Between a filament extruder's gearbox and its hot end, this block must shed about 5 W into a fan's air. From the centre of the motor's face (x right, y up, z forward) it stands against a plate at z 2.2, below a housing that ends at y -7.8, on 5.96 mm spigots, 1.6 mm high, at (±15.5, -15.5); the left one runs on as a 5.2 mm pillar to z 10.4, where an M3 screw from the front clamps the block. A 4 mm guide tube comes down at x 2.3, z 15.7 and ends at y -15; on the same line, from y -21 up, a 7 mm heat break enters 5 mm, its loose liner to be held down, and two M3 screws 14 mm apart carry the hot end's 80 N. We build 100,000 a year.

Thin fins of one section all along suggest an extrusion in aluminium 6063, sawn to 42 mm, milled and drilled.

Six slots, 1.5 mm wide between 0.9 mm fins, give about 40 cm²; with 50 W/m²K from the fan, 5 W warms it by some 25 K. The three rear slots are 10 mm deep. The front three stop at 7 mm, because the heat break's seat lies 1 mm below them. The deep ones are hard on the die, and useless without the fan.

Between tube and heat break stays a shoulder 1 mm thick with a 2.2 mm hole. The tube stands on it, and its underside holds the liner down. A 7 mm pocket round the tube lets air pass.

The left hole at the back is 8.2 mm deep, so the pillar meets its floor beyond the deep slots and they are not crushed. A set screw from the front locates the heat break; it has only 1.3 mm of whole thread, so the two M3 screws take the load.

CAD program (CadQuery, mm):

```python
"""Heatsink."""

from math import radians, tan
import cadquery as cq

SIDE = 42
BOLT_PITCH = 31
HALF, BOLT = SIDE / 2, BOLT_PITCH / 2
M3 = 3
M3_CORE = 2.5
M3_CLEAR = 3.4
THREAD_MOUTH = 3.4
COUNTERBORE_D = 6.3
DRILL_POINT, PAST_TOOL = 140, 0.8  # a blind hole is drilled deeper than it is reamed or tapped
FILAMENT_X, FILAMENT_Z = 2.3, 15.7  # the line of the guide tube and the heat break
PLATE = 2.2
DEPTH = 23
SPIGOT_D = 6
PILLAR_H = 8.2
PILLAR_HOLE_D = 5.7
TUBE_PASS_D = 4.2
TUBE_FOOT = -15
SINK_H, SINK_WALL, SINK_R, TIP_R = 13, 1.8, 1, 0.3
SINK_FIN, SINK_SLOT, SINK_SLOT_DEPTHS = 0.9, 1.5, (10, 10, 10, 7, 7, 7)
RIB_GAP, RIB_GAPS, RIB_DEPTH = 1.2, 4, 2.5
LOW_GAP, LOW_GAP_UP, FLUTES, FLUTE_DEPTH = 1.8, 1.3, 4, 1
SET_SCREW_Y, SET_SCREW_MOUTH = LOW_GAP_UP + LOW_GAP / 2 - HALF, 3.6  # its thread runs on in the ribs on both sides of the low gap
BREAK_D, BREAK_DEPTH = 7.05, 5  # takes the 7 mm shank of an MK8 heat break; the seat's floor holds the break's own PTFE liner down on the nozzle
OUTLET_D = 2.2  # through the shoulder between guide tube and liner
TIE_PITCH, TIE_TAP = 14, 7  # M3 for the two screws of an MK8 heater block, which carry the hot end and keep it from turning
BYPASS_D, BYPASS_DEPTH = 7, 6  # lets the air pass round the guide tube
SPIGOT_REAM, SEAT_DEPTHS = 2.3, (PILLAR_H, 3)  # left and right
SINK_TOP, SINK_SEAT_Z = SINK_H - HALF, DEPTH - RIB_DEPTH
LOWER_BOLTS = [(-BOLT, -BOLT), (BOLT, -BOLT)]
TIE_HOLES = [(FILAMENT_X + side * TIE_PITCH / 2, -HALF, FILAMENT_Z) for side in (-1, 1)]


def point_length(diameter):
    return diameter / 2 / tan(radians(DRILL_POINT / 2))


def blind_hole(diameter, depth, drill, mouth=None):
    """A reamed or tapped hole below z = 0, with the drilled end under it."""
    start = [(mouth / 2, 0), (diameter / 2, (diameter - mouth) / 2)] if mouth else [(diameter / 2, 0)]
    floor = depth + PAST_TOOL
    return (
        cq.Workplane("XZ")
        .polyline([(0, 0), *start, (diameter / 2, -depth), (drill / 2, -depth), (drill / 2, -floor), (0, -floor - point_length(drill))])
        .close()
        .revolve(360, (0, 0, 0), (0, 1, 0))
    )


def bar(y, z, width, height):
    """A bar over the full width of the sink, from its low corner in y and z."""
    return cq.Workplane("YZ").moveTo(y, z).rect(width, height, centered=False).extrude(HALF, both=True)


def heatsink_profile():
    """The extruded section, drawn in y and z."""
    profile = bar(-HALF, PLATE, SINK_H, DEPTH - PLATE)
    for k, depth in enumerate(SINK_SLOT_DEPTHS):
        z = PLATE + SINK_WALL + k * (SINK_SLOT + SINK_FIN)
        profile = profile.cut(bar(SINK_TOP - depth, z, depth, SINK_SLOT))
        if k < FLUTES:
            profile = profile.cut(bar(-HALF, z, FLUTE_DEPTH, SINK_SLOT))
    for k in range(RIB_GAPS):
        y = SINK_TOP - SINK_FIN - k * (RIB_GAP + SINK_FIN) - RIB_GAP
        profile = profile.cut(bar(y, SINK_SEAT_Z, RIB_GAP, RIB_DEPTH))
    profile = profile.cut(bar(LOW_GAP_UP - HALF, SINK_SEAT_Z, LOW_GAP, RIB_DEPTH))
    return profile.edges("|X").fillet(TIP_R)


outline = cq.Workplane("XZ").rect(SIDE, 2 * DEPTH).extrude(HALF).edges("|Y").fillet(SINK_R)
sink = heatsink_profile().intersect(outline)
sink = (
    sink.copyWorkplane(cq.Workplane("XY", origin=(0, 0, DEPTH)))
    .pushPoints(LOWER_BOLTS)
    .cboreHole(M3_CLEAR, COUNTERBORE_D, DEPTH - SINK_SEAT_Z)
)

# the hot end's seat and threads, the guide tube's seat and outlet, and the holes for spigots and pillar
sink = (
    sink.copyWorkplane(cq.Workplane("XZ", origin=(FILAMENT_X, -HALF, FILAMENT_Z)))
    .pushPoints([(0, 0)])
    .hole(BREAK_D, BREAK_DEPTH)
)
tie_hole = blind_hole(M3, TIE_TAP, M3_CORE, THREAD_MOUTH).rotate((0, 0, 0), (1, 0, 0), 90)
for at in TIE_HOLES:
    sink = sink.cut(tie_hole.translate(at))
sink = (
    sink.copyWorkplane(cq.Workplane("ZX", origin=(FILAMENT_X, SINK_TOP, FILAMENT_Z)))
    .pushPoints([(0, 0)])
    .cboreHole(TUBE_PASS_D, BYPASS_D, BYPASS_DEPTH, SINK_TOP - TUBE_FOOT)
    .pushPoints([(0, 0)])
    .hole(OUTLET_D)
)
for at, depth in zip(LOWER_BOLTS, SEAT_DEPTHS):
    sink = (
        sink.copyWorkplane(cq.Workplane("YX", origin=(*at, PLATE)))
        .pushPoints([(0, 0)])
        .cboreHole(PILLAR_HOLE_D, SPIGOT_D, SPIGOT_REAM, depth)
    )
sink = (
    sink.copyWorkplane(cq.Workplane("XY", origin=(0, 0, DEPTH)))
    .pushPoints([(FILAMENT_X, SET_SCREW_Y)])
    .cskHole(M3, SET_SCREW_MOUTH, 90, DEPTH - FILAMENT_Z)  # M3 for the heat break's set screw
)

result = sink
```
